On a tracked mower, a bent flat bar hangs each track beam from a frame rail. It is too weak sideways, so a rib is wanted along each of its two edges.

Heights are below the rail's underside; distances are outboard of the rail's outer face.
- The rail is 40 mm wide.
- The bar is 22 mm wide and 8 mm thick. Its upright leg is flush with the rail's outer face. Its lower leg lies 132 to 140 mm down, with an inside bend radius of 16 mm.
- The beam's inner face is 72 mm out, from 118 to 198 mm down.
- The rubber track passes 17 mm out, in the top 50 mm.
- A mower deck moves up and down 12 mm inboard. Its top normally stops 22 mm down; if it overruns, the ribs must stop it.
- Side load: 600 N either way at ground level, 261 mm down, on each pair.
- It works outdoors, among wet grass and stones.
- 1,200 a year.

The rib has to pass between deck and track, so its stem can only be slim. I make it 19 mm deep, from 8 mm inboard to 11 mm outboard. That leaves 4 mm to the deck and 6 mm to the track.

With 300 N a rib and a lever of 250 mm, the stem sees 75 N m. At 8 mm thick its section modulus is 8 × 19² / 6 = 481 mm³, so the stress is 156 MPa even if the bar gives no help. That calls for S355.

Below the track there is room, so the rib flares into a foot 30 mm high on the beam. The foot's top is 136 mm down, 4 mm below the upper face of the bar's lower leg, and the rib stays below that face for the outer 37 mm. A foot 10 mm higher would stand 6 mm above the leg, and with the beam the two ribs would close it into a trough that holds water and wet grass. Here both run off at the sides. At the top a head 32 mm long gives weld length under the rail. Its inboard end is 18 mm deep, 4 mm above the deck's normal limit, and so forms the stop. The lower inboard corner is rounded by 24 mm. The shape is flat, so it is laser cut in one piece.

The part in CadQuery (millimetres):

```python
"""Knee rib. Carries the track's side loads from beam to rail; x runs outward from the inner face of the knee (the bent bar), y runs up from the ground, 261 below the rail's underside."""

import cadquery as cq

TRACK_Y = 512
BEAM = (40, 80, 4)  # wide, high, wall
RAIL = (40, 40, 3)
RAIL_Y = 400
RAIL_Z = 281
RAIL_TOP = RAIL_Z + RAIL[1] / 2
RAIL_OUT = RAIL_Y + RAIL[0] / 2
PLATE = 8
RIB_DEPTH, RIB_HEAD, RIB_FOOT, RIB_FLARE = 19, (32, 18), (95, 125), (44, 160)  # the knee is a channel between two ribs; their feet end below its upper face, so that water and grass run off


def outline(points, thickness):
    """A plate through the points, centred on XY; a third number rounds that corner."""
    plate = cq.Workplane("XY").polyline([p[:2] for p in points]).close().extrude(thickness / 2, both=True)
    for p in points:
        if len(p) > 2:
            plate = plate.edges(cq.selectors.NearestToPointSelector((p[0], p[1], 0))).fillet(p[2])
    return plate


under, beam, (reach, head) = RAIL_TOP - RAIL[1], TRACK_Y - BEAM[0] / 2 - RAIL_OUT + PLATE, RIB_HEAD
result = outline([(0, RIB_FOOT[0], 24), (beam, RIB_FOOT[0]), (beam, RIB_FOOT[1]), (RIB_FLARE[0], RIB_FOOT[1], 20), (RIB_DEPTH, RIB_FLARE[1], 20), (RIB_DEPTH, under - RIB_DEPTH + PLATE, 8), (PLATE, under),
                  (PLATE - reach, under), (PLATE - reach, under - head, 6), (0, under - head, 4)], PLATE)
```
